This plate closes the top of a hovering craft's core and holds its motor pedestal, which pulls up with 40 N and twists with 0.8 N m. From the central axis, the pedestal's two crossed 3 mm webs have tabs from 24 to 42 mm along x and y. A drum wall of 87 to 90 mm radius is glued below; eight 5 mm ribs start at 96 mm radius, at 22.5 degrees and every 45 degrees; thin skin is glued on top, round an eight-sided opening 112 mm across flats. A rubber grommet with a 20 mm neck, a 3 mm groove and 25 mm lips sits at (29, -29). Below, a speed controller 30 mm in x and 66 mm in y, centred at (-24, 0), needs cooling air from above and must be removable. A screwdriver must reach two trimmers at (34, 12) and (46, 12). One a year.

Thrust enters near the centre and leaves at the rim, so I use a hub, a ring and four arms, laser-cut in one piece from 3 mm plywood, which also suits the grommet's groove.

The hub has 58 mm radius. The ring runs from 86 to 96 mm and covers the drum wall. Each arm is 16 mm wide and spans 28 mm. Held at both ends, it bends with 10 N x 14 mm: 140/24 = 6 MPa, which birch plywood carries even across its face grain.

Slots of 18.2 x 3.2 mm take the webs' tabs. Eight forks, 7 mm deep and 5.2 mm wide, place the ribs' inner ends without a jig. Their 0.2 mm of play still lets a rib swing 1.6 degrees each way, about 11 mm at 500 mm radius, so the slots of the craft's floor ring, out there, must line the ribs up before the glue sets.

The grommet's hole opens to the hub's edge through a 19 mm gap, so the grommet snaps in from the side. Two 18 mm holes let air down onto the controller, and four small slots take cable ties round it. A 20 x 7 mm slot reaches both trimmers.

The part in CadQuery (millimetres):

```python
"""Crown deck."""

import cadquery as cq

FACETS = 8
HALF = 180 / FACETS
PLY = 3
SLOT_PLAY = 0.2
RIB_T = 5
RIB_FORK = (7, 13)
DECK_R, DECK_HUB, DECK_RIM, DECK_ARM = 96, 58, 86, 16
GROMMET_AT = (29, -29)
GROMMET_HOLE = 20
GROMMET_D = 25
INLET_AT, INLET_D = 13.5, 18  # the duct's pressure blows through these onto the controller's heat sink
TRIM_SLOT = (20, 7)  # lets a screwdriver down to the yaw gyro
FOOT_TAB = (24, 42)
ESC = (66, 30, 11)
ESC_AT = -24
ZIP_AT = 26
ZIP_SLOT = (3, 4)
TRIMMERS_AT = 6
GYRO_AT = [(40, 6), (66, 0), (0, 0)]  # only the first is used here: the yaw gyro, whose two trimmers face the slot


def forked_plate(radius):
    """A round plate with eight forks round its rim, which set the ribs at 45 degrees."""
    reach, width = RIB_FORK
    return (
        cq.Workplane("XY")
        .circle(radius)
        .extrude(PLY)
        .polarArray(radius + reach / 2 - 1, HALF, 360, FACETS)
        .rect(reach + 2, width)
        .extrude(PLY)
        .polarArray(radius + reach, HALF, 360, FACETS)
        .rect(2 * reach, RIB_T + SLOT_PLAY)
        .cutBlind(PLY)
    )


def tab_slots(tab):
    return (
        cq.Workplane("XY")
        .polarArray(sum(tab) / 2, 0, 360, 4)
        .rect(tab[1] - tab[0] + SLOT_PLAY, PLY + SLOT_PLAY)
        .extrude(PLY)
    )


hub = cq.Workplane("XY").circle(DECK_HUB).extrude(PLY)
arms = (
    cq.Workplane("XY")
    .polarArray((DECK_HUB + DECK_RIM) / 2, 0, 360, 4)
    .rect(DECK_R - DECK_HUB, DECK_ARM)
    .extrude(PLY)
)
grommet_hole = cq.Workplane("XY").pushPoints([GROMMET_AT]).circle(GROMMET_HOLE / 2).extrude(PLY)
# the grommet snaps in from the side
grommet_mouth = (
    cq.Workplane("XY", origin=(*GROMMET_AT, 0))
    .transformed(rotate=(0, 0, -45))
    .rect(GROMMET_D, GROMMET_HOLE - 1, centered=(False, True))
    .extrude(PLY)
)

deck = (
    forked_plate(DECK_R)
    .cut(cq.Workplane("XY").circle(DECK_RIM).extrude(PLY))
    .union(hub.union(arms))
    .cut(tab_slots(FOOT_TAB))
    .cut(grommet_hole)
    .cut(grommet_mouth)
)

inlets = (
    cq.Workplane("XY", origin=(ESC_AT, 0, 0))
    .pushPoints([(0, -INLET_AT), (0, INLET_AT)])
    .circle(INLET_D / 2)
    .extrude(PLY)
)
zip_slots = (
    cq.Workplane("XY", origin=(ESC_AT, 0, 0))
    .rarray(ESC[1] + ZIP_SLOT[0], 2 * ZIP_AT, 2, 2)
    .rect(*ZIP_SLOT)
    .extrude(PLY)
)
trim_slot = (
    cq.Workplane("XY")
    .pushPoints([(GYRO_AT[0][0], GYRO_AT[0][1] + TRIMMERS_AT)])
    .slot2D(*TRIM_SLOT)
    .extrude(PLY)
)

result = deck.cut(inlets).cut(zip_slots).cut(trim_slot)
```
